This is the fixed frame of a small outer-rotor robot motor. The rear face is z = 0, the front lies at negative z, and angles run from +x.
- Wound core: bore 29 mm with a flat at y 14, from z −33.5 to −8.5. Its wires reach z −4.3.
- Two steel bearings 15x24x5 mm: the rear one, z −7.5 to −2.5, locates the rotor. The front one, z −32.5 to −27.5, slides on a 1 mm wave washer behind it. Between them turns the spacer of their inner rings, 21 mm across its collar.
- Turning sleeve, 68 outside, 64.6 inside, ending at z −8.
- Cover: rim 59.44/57.5 mm, 0.6 deep; M3 screws on 53.5 mm at 45°.
- Four more M3 threads on 44 mm at 45°, in line with the cover's mounting threads.
- Terminal board 15.6x10.6x1 mm at y −23.2, below z = 0; three leads at y −20.8, pitch 2.54.
- Sensor board: M2 screws at radius 13.75, at 14°, 166° and 270°, entering 4.2 mm.
- Loads: 2.68 N m torque, 1.8 N m tilt, 67 W of heat to the cover, 60 K warming.
- 1,500 a year.

The heat calls for aluminium, 6061-T6. The part is round with many holes, so it is turned from bar, then milled and tapped.

The tube is 28.92 mm across, which leaves 0.08 mm for adhesive under the core. Its flat clocks the core, and a 32 mm shoulder stops it and takes heat. The rear seat is 23.99 mm, a light press. Warmed by 60 K it outgrows the ring by about 0.017 mm, so the ring is bonded too. The front seat is 24.01 mm, so its ring slides.

The plate is 4 mm thick and stays 0.3 mm clear of the wires. The M3 holes on 53.5 mm go right through it, for full thread. On 44 mm a through hole would let an overlong mounting screw reach the winding, so those four are blind: 2.7 mm of thread in a flat-bottomed hole 3.5 mm deep, over a floor of 0.5 mm. A screw may enter the base there by 2.7 mm at most; a longer one jams before it clamps. This thread strips at about 2.5 kN. Torque and tilt ask 0.23 kN of each screw, at a friction of 0.15, and tightening to 0.6 N m gives about 1 kN. A lip 64 mm across reaches 0.5 mm into the sleeve and clears it by 0.3 mm, against coarse dirt. A groove 59.5/57.2 mm, 0.8 deep, centres the cover. The terminal board lies in a pocket 1.5 mm deep, over a 10 x 4 mm slot for the leads. The M2 threads are blind.

CAD program (CadQuery, mm):

```python
"""Base. Flange and bearing tube; z = 0 is the rear face.

STACK_TOP, TUBE_END and the constants in _Z count from the motor's output face, at z = -42.
"""

import math
import cadquery as cq

BODY_D = 68
BARE_L = 42
COVER_D = 63
CAP_H = 5
BEVEL_H = 2
SLEEVE_L = 29
RUNNING_GAP = 1
BASE_H = BARE_L - CAP_H - SLEEVE_L - RUNNING_GAP
BREAK, LEAD_IN, CHAMFER = 0.2, 0.3, 0.5
GLUE_PLAY = 0.08  # on the diameter, where a stamped or sintered part is bonded
M3 = 3
M3_PITCH = 0.5
M2 = 2
M2_PITCH = 0.4
OUTER_PCD = 44
SCREW_PCD = 53.5
MOUNT_THREAD_L, MOUNT_DRILL_L = 2.7, 3.5  # on OUTER_PCD; blind and flat-bottomed, so that no screw reaches the winding
HOLES, HOLE_START = 4, 45
STATOR_BORE = 29
STACK_TOP = 33.5
FLAT_AT = 14  # the flat that clocks the core and carries its torque
BEARING_D = 24
BEARING_W = 5
REAR_SEAT_D = BEARING_D - 0.01  # fit M7
FRONT_SEAT_D = BEARING_D + 0.01  # fit H7
FRONT_BEARING_Z, REAR_BEARING_Z = 9.5, 34.5
WASHER_FITTED = 1
BEARING_SPACER_Z = FRONT_BEARING_Z + BEARING_W
FRONT_SHOULDER_Z = BEARING_SPACER_Z + WASHER_FITTED
BASE_PLATE = 4
LIP_D, LIP_BORE, LIP_H = 64, 62, BARE_L - BASE_H - STACK_TOP
TUBE_D, TUBE_BORE, TUBE_END, SHOULDER_D = STATOR_BORE - GLUE_PLAY, 21.5, 8, 32
GROOVE_D, GROOVE_BORE, GROOVE_DEPTH = 59.5, 57.2, 0.8
POCKET_W, POCKET_L, POCKET_Y, POCKET_CORNER, POCKET_DEPTH = 16, 11, -23.2, 2, 1.5
WIRE_SLOT_W, WIRE_SLOT_L, WIRE_Y = 10, 4, -20.8
BOARD_PCD, BOARD_THREAD_L, BOARD_DRILL_L = 27.5, 5, 6
BOARD_ANGLES = (14, 166, 270)  # of the sensor board's screws


def polar(radius, angle, side=0.0):
    """The point at that radius and angle, moved anticlockwise square to the radius by side."""
    c, s = math.cos(math.radians(angle)), math.sin(math.radians(angle))
    return radius * c - side * s, radius * s + side * c


BOARD_HOLES = [polar(BOARD_PCD / 2, angle) for angle in BOARD_ANGLES]


def half_section(*points):
    """The section of a turned piece, from (diameter, z) points."""
    return cq.Workplane("XZ").polyline([(d / 2, z) for d, z in points]).close()


lip_z, shoulder_z, end_z = -BASE_H - LIP_H, STACK_TOP - BARE_L, TUBE_END - BARE_L
front_seat_z, rear_seat_z = FRONT_SHOULDER_Z - BARE_L, REAR_BEARING_Z - BARE_L
base = half_section(
    (0, end_z), (TUBE_D - 2 * CHAMFER, end_z), (TUBE_D, end_z + CHAMFER), (TUBE_D, shoulder_z),
    (SHOULDER_D, shoulder_z), (SHOULDER_D, -BASE_PLATE), (LIP_BORE, -BASE_PLATE), (LIP_BORE, lip_z),
    (LIP_D - 2 * LEAD_IN, lip_z), (LIP_D, lip_z + LEAD_IN), (LIP_D, -BASE_H),
    (BODY_D - 2 * BREAK, -BASE_H), (BODY_D, BREAK - BASE_H), (BODY_D, -BEVEL_H), (COVER_D, 0), (0, 0),
).revolve(360, (0, 0), (0, 1))
# Two seats for the 6802 bearings, with a shoulder between them
seats = half_section(
    (0, end_z), (FRONT_SEAT_D + 2 * LEAD_IN, end_z), (FRONT_SEAT_D, end_z + LEAD_IN), (FRONT_SEAT_D, front_seat_z),
    (TUBE_BORE, front_seat_z), (TUBE_BORE, rear_seat_z), (REAR_SEAT_D, rear_seat_z),
    (REAR_SEAT_D, -LEAD_IN), (REAR_SEAT_D + 2 * LEAD_IN, 0), (0, 0),
).revolve(360, (0, 0), (0, 1))
# Flat for the core
flat = cq.Workplane(origin=(0, FLAT_AT - GLUE_PLAY, end_z)).box(
    TUBE_D, TUBE_D, shoulder_z - end_z, centered=(True, False, False))
# Groove that centres the cover
groove = cq.Workplane().circle(GROOVE_D / 2).circle(GROOVE_BORE / 2).extrude(-GROOVE_DEPTH)
# Pocket of the terminal board, and the slot for the three leads
pocket = (
    cq.Workplane(origin=(0, POCKET_Y, 0))
    .box(POCKET_W, POCKET_L, 2 * POCKET_DEPTH)
    .edges("|Z").fillet(POCKET_CORNER)
)
wire_slot = cq.Workplane(origin=(0, WIRE_Y, 0)).slot2D(WIRE_SLOT_W, WIRE_SLOT_L).extrude(-BASE_PLATE)

result = (
    base.cut(seats).cut(flat).cut(groove).cut(pocket).cut(wire_slot)
    .copyWorkplane(cq.Workplane("XY"))
    .polarArray(SCREW_PCD / 2, HOLE_START, 360, HOLES).hole(M3, BASE_PLATE)
    .polarArray(OUTER_PCD / 2, HOLE_START, 360, HOLES).hole(M3, MOUNT_THREAD_L)
    .polarArray(OUTER_PCD / 2, HOLE_START, 360, HOLES).hole(M3 - M3_PITCH, MOUNT_DRILL_L)
    .pushPoints(BOARD_HOLES).hole(M2, BOARD_THREAD_L)
    .pushPoints(BOARD_HOLES).hole(M2 - M2_PITCH, BOARD_DRILL_L)
)
```
